One turn of this shaft, by motor or hand lever, charges the breaker's closing spring. Positions are from the mechanism's middle.

- Both sides: cams from 17.5 to 31.8 mm, bored 20.05 mm with flats 16.05 apart; then a 1 mm shim and a bush from 33 to 45, both of 16 mm bore.
- Within 8 mm of the middle, a hook and a toggle come to rest on a 20 mm round.
- Right side only: ratchet wheels from 45.3 to 53.3, bored 16 mm with flats 13.05 apart. The hand lever swings on 12 mm from 53.7 to 57.7 and must not slide off. A coupling from 69.5 to 81.5 has flats 10.05 apart in a 13.4 mm bore. The bore is closed at 81.5, and the coupling's far face lies against the motor's gear unit at 85.5.

All flats are parallel. The motor brings up to 25 N·m through the coupling. The charged spring loads the inner cam on each side, from 17.5 to 25.3 mm, with 860 N. Life is 8,000 turns; we make 20,000 shafts a year.

The weakest place is the groove for the clip that holds the hand lever. It is 9 mm in diameter, and the motor's whole torque passes through it: 16 × 25,000 / (π × 9³) = 175 MPa in shear. Mild steel yields in shear at about 136 MPa, so I turn the shaft from 42CrMo4 bar, bought quenched and tempered. It needs no heat treatment afterwards, only blackening.

The shaft is thickest in the middle and steps down outward, 20, 16 and 12 mm, so every part but the clip slides on from an end. Torque goes through pairs of milled flats, which need no keys.

The flats for the cams stop 17.5 mm from the middle. The round left between them gives the hook and toggle their rest, and its ends locate the cams. The 20 mm part ends at 31.9 mm, 0.1 mm beyond the cams, so the shims bear on its shoulders and don't clamp them.

Bending is slight: 860 × (39 − 21.4) = 15,100 N·mm on about 660 mm³, or 23 MPa.

The coupling needs end play. A shaft that ended at 81.5 mm, right on the floor of the coupling's bore, would make the coupling bind if the gear unit stood any closer than 85.5 mm. So the shaft ends at 80.5 mm and the coupling's flats start at 68.2 mm, which gives 1 mm of play and leaves 11 mm of grip.

CAD program (build123d, mm):

```python
"""Cam shaft."""

import math
from build123d import *

CUT = Mode.SUBTRACT
SIDES = (-1, 1)
PLAY = 0.3  # the flats for the coupling start this far ahead of the innermost place it can slide to
PLATE_T = 4
SHAFT_D = 20
AXLE_D = 12
JOURNAL_PLAY = 0.05
FRAME_IN = 40
FRAME_OUT = FRAME_IN + PLATE_T
CAM_IN = 17.5
TIMING_IN = 27.8
RATCHET_IN = 45.3
HOLDING_T = 3
HANDLE_IN = 53.7
GEAR_X = 85.5
COUPLING_X = GEAR_X - 16
COUPLING_GRIP = 12  # depth of the coupling's bore
COUPLING_PLAY = 1  # the shaft ends this far short of the bore's floor


def face_of(edges):
    face = Face(Wire(edges))
    return Sketch([face if face.normal_at().Z > 0 else -face])


def outline(*corners):
    """A closed outline through corners (u, v) or (u, v, radius)."""
    ends = []
    for k, corner in enumerate(corners):
        before, here, after = (Vector(*corners[(k + i) % len(corners)][:2]) for i in (-1, 0, 1))
        if len(corner) < 3 or not corner[2]:
            ends.append((here, None, here))
            continue
        a, b = (before - here).normalized(), (after - here).normalized()
        half = math.radians(a.get_angle(b)) / 2
        run = corner[2] / math.tan(half)
        ends.append((here + a * run, here + (a + b).normalized() * corner[2] * (1 / math.sin(half) - 1), here + b * run))
    edges = []
    for (start, middle, end), (following, _, _) in zip(ends, ends[1:] + ends[:1]):
        if middle is not None:
            edges.append(Edge.make_three_point_arc(start, middle, end))
        if (following - end).length > 1e-6:
            edges.append(Edge.make_line(end, following))
    return face_of(edges)


def rect(u0, u1, v0, v1, radius=0):
    return outline((u0, v0, radius), (u1, v0, radius), (u1, v1, radius), (u0, v1, radius))


def pad(plane, sketch, amount, mode, draft, blend, corners):
    way = plane.z_dir * math.copysign(1, amount)
    faces = [face if amount > 0 else -face for face in (plane * sketch).faces()]
    prisms = extrude(Sketch(faces), abs(amount), dir=way, mode=Mode.PRIVATE if draft or blend else mode).solids()
    if draft:
        prisms = [prism.draft([face for face in prism.faces() if abs(face.normal_at().dot(way)) < 0.5], Plane(plane.origin, z_dir=way), draft) for prism in prisms]
    if corners:
        prisms = [prism.fillet(corners, [edge for edge in prism.edges() if abs((edge % 0.5).dot(way)) > 0.5]) for prism in prisms]
    if blend:
        prisms = [prism.fillet(blend, prism.faces().sort_by(Axis(plane.origin, way))[-1].edges()) for prism in prisms]
    if draft or blend:
        add(prisms, mode=mode)


def along_z(sketch, start, end, mode=Mode.ADD, draft=0, blend=0, corners=0):
    """Extrudes a sketch in (x, y)."""
    pad(Plane.XY.offset(start), sketch, end - start, mode, draft, blend, corners)


def turned(*profile, mode=Mode.ADD):
    """Revolves a profile of (radius, z) about z."""
    return revolve(Plane.XZ * outline(*profile), Axis.Z, mode=mode)


def stepped(start, *steps, edge=0.5, relief=0):
    """Revolves a shaft from start through steps (diameter, end), with chamfered ends. A relief rounds each inside corner into the shoulder, which then still seats on a sharp hole."""
    profile = []
    for (below, z), (above, _) in zip(steps, steps[1:]):
        neck, floor = min(below, above) / 2, z + math.copysign(relief, above - below)
        groove = [(neck, floor, relief), (neck + 2 * relief, floor, relief), (neck + 2 * relief, z)] if relief else [(neck, z)]
        profile += [*groove, (above / 2, z)] if above > below else [(below / 2, z), *reversed(groove)]
    first, last, end = steps[0][0] / 2, steps[-1][0] / 2, steps[-1][1]
    return turned((0, start), (first - edge, start), (first, start + edge), *profile, (last, end - edge), (last - edge, end), (0, end))


E_CLIPS = {6: (12, 0.7), 7: (14, 0.9), 8: (16, 1), 9: (18.5, 1.1)}


def clip_grooves(groove, diameter, *places):
    """Grooves for E-clips DIN 6799, each from its place outward."""
    for z in places:
        z0, z1 = sorted((z, z + math.copysign(E_CLIPS[groove][1] + 0.05, z)))
        turned((groove / 2, z0), (diameter, z0), (diameter, z1), (groove / 2, z1), mode=CUT)


def flat_on(height, start, end):
    """Mills a flat on a shaft, at that x."""
    along_z(rect(*sorted((height, math.copysign(SHAFT_D, height))), -SHAFT_D, SHAFT_D), start, end, CUT)


HANDLE_CLIP = HANDLE_IN + PLATE_T + 0.1
CAM_JOURNAL, RATCHET_END = TIMING_IN + PLATE_T + 0.1, RATCHET_IN + HOLDING_T + 1 + PLATE_T
CAM_SHAFT_FLATS = ((16, -CAM_JOURNAL - 1, -CAM_IN), (16, CAM_IN, CAM_JOURNAL + 1), (13, RATCHET_IN, RATCHET_END), (10, COUPLING_X - COUPLING_PLAY - PLAY, COUPLING_X + COUPLING_GRIP + 1))  # across, from, to

with BuildPart() as shaft:
    stepped(-FRAME_OUT - 2, (15.95, -CAM_JOURNAL), (SHAFT_D, CAM_JOURNAL), (15.95, RATCHET_END), (AXLE_D - JOURNAL_PLAY, COUPLING_X + COUPLING_GRIP - COUPLING_PLAY))
    for across, start, end in CAM_SHAFT_FLATS:
        for s in SIDES:
            flat_on(s * across / 2, start, end)
    clip_grooves(9, AXLE_D, HANDLE_CLIP)

result = shaft.part
```
